At the right rear corner of a free-standing bench, this post carries about 360 N from the floor to the top's underside at 920 mm and joins a side frame to the back panel; 300 are needed a year. Heights are from the floor and offsets from the post's axis: three 55 x 30 mm rails meet its front face, one on edge at 130 mm and two lying flat at 650 and 905 mm, each with two 8 x 40 mm dowels 32 mm apart, and a 9 mm side panel stands on the axis between the flat rails, entering 9.5 mm, from 655 mm up. On the inner face an 18 mm back panel, centred 12.5 mm behind the axis, brings 8 mm dowels at 700 and 850 mm and takes M6 x 70 bolts at 668 and 882 mm into nuts 30 mm inside it, and a shelf runner's 4.5 mm screw enters 11.5 mm ahead of the axis at 719.5 mm.

Strength hardly matters: 360 N on a 55 mm square is about 0.1 MPa. The joints set the section. At 55 mm the post is flush with the flat rails on both sides and has room for dowels from two directions. I use beech with the grain upright, sawn from moulded stock and varnished.

The panel groove is 9.2 mm wide and 10 mm deep. It runs out at the top and ends round at the bottom, as the router leaves it. Dowel holes are 21 mm deep, half a dowel plus room for glue.

The back panel's bolts pass right through. A 14 mm counterbore, 25 mm deep from the outside, hides their heads and leaves 30 mm of wood to clamp. With a 1.6 mm washer, 38 mm of each bolt then enter the panel, enough to pass through a nut centred at 30 mm. Long edges are rounded 4 mm, and the foot has a 3 mm chamfer against splintering when the bench is dragged.

The model, in OpenSCAD:

```openscad
// Rear leg right.

$fn = 96;
eps = 0.01;

TOP_Z = 960;
TOP_T = 40;
LEG = 55;
LEG_R = 4;
FOOT_CHAMFER = 3;
LEG_H = TOP_Z - TOP_T;
RAIL_L = 450;
FRAME_Y = 15;
LEG_Y = (RAIL_L + LEG) / 2;
RAIL_T = 30;
LOW_Z = 130;
// the rails that frame a side panel
MIDDLE_Z = 650;
UPPER_Z = LEG_H - RAIL_T / 2;
PANEL_T = 9;
PANEL_GROOVE = 10;
PANEL_Z = MIDDLE_Z + RAIL_T / 2 - PANEL_GROOVE;
BACK_H = 290;
BACK_T = 18;
BACK_Y = 280;
// from the back panel's middle
BACK_BOLTS = [-107, 107];
BACK_DOWELS = [-75, 75];
BACK_Z = LEG_H - BACK_H / 2;
BAY_END = BACK_Y - BACK_T / 2;
FIT = 0.2;
LIFT = 1.5;
DOWEL_D = 8;
DOWEL_DEPTH = 21;
DOWEL_PAIR = [-16, 16];
LEG_DOWELS = [
    for (d = DOWEL_PAIR) [0, LOW_Z + d],
    for (z = [MIDDLE_Z, UPPER_Z], d = DOWEL_PAIR) [d, z]
];
BOLT_HOLE = 6.6;
COUNTERBORE = 14;
RUNNER_SCREW = [4.5, 40];  // diameter, length
PILOT = [[2.2, 1.6], [3, 2.1], [3.5, 2.5], [3.9, 2.8], [4, 2.8], [4.5, 3.2]];
TRAY_H = 68;
TRAY_Z = 635;
RUNNER_L = 525;
RUNNER_W = 18;
RUNNER_H = 30;
RUNNER_GROOVE = 9;
RUNNER_SCREWS = 495;
RUNNER_Y = BAY_END - RUNNER_L / 2;
RUNNER_Z = TRAY_Z + TRAY_H + LIFT + RUNNER_H / 2;

inner = -LEG / 2;
facing = -LEG / 2;

runner_screw_y = RUNNER_Y - FRAME_Y + RUNNER_SCREWS / 2 - LEG_Y;
back_y = BACK_Y - FRAME_Y - LEG_Y;

// each face module puts z = 0 on that face, with +z into the leg
module front_face(x, z) {
    translate([x, facing, z]) rotate([-90, 0, 0]) children();
}

module inner_face(y, z) {
    translate([inner, y, z]) rotate([0, 90, 0]) children();
}

module outer_face(y, z) {
    translate([-inner, y, z]) rotate([0, -90, 0]) children();
}

module hole(d, depth) {
    translate([0, 0, -eps]) cylinder(d = d, h = depth + eps);
}

// envelope that chamfers the bottom edges
module foot() {
    hull() {
        linear_extrude(LEG_H + 1)
            square(LEG - 2 * FOOT_CHAMFER, center = true);
        translate([0, 0, 2 * FOOT_CHAMFER])
            linear_extrude(LEG_H)
                square(LEG + 2 * FOOT_CHAMFER, center = true);
    }
}

// panel groove, open at the top
module groove() {
    hull()
        for (z = [PANEL_Z, LEG_H + PANEL_T])
            front_face(0, z) hole(PANEL_T + FIT, PANEL_GROOVE);
}

module post() {
    intersection() {
        linear_extrude(LEG_H)
            offset(r = LEG_R)
                square(LEG - 2 * LEG_R, center = true);
        foot();
    }
}

difference() {
    post();
    groove();

    for (p = LEG_DOWELS)
        front_face(p[0], p[1]) hole(DOWEL_D, DOWEL_DEPTH);

    // pilot for a wood screw that has passed through the runner already
    inner_face(runner_screw_y, RUNNER_Z)
        hole(lookup(RUNNER_SCREW[0], PILOT),
             RUNNER_SCREW[1] - (RUNNER_W - RUNNER_GROOVE) + 1);

    for (z = BACK_DOWELS)
        inner_face(back_y, BACK_Z + z) hole(DOWEL_D, DOWEL_DEPTH);

    for (z = BACK_BOLTS)
        outer_face(back_y, BACK_Z + z) {
            hole(BOLT_HOLE, LEG + eps);
            hole(COUNTERBORE, LEG - RAIL_T);
        }
}
```
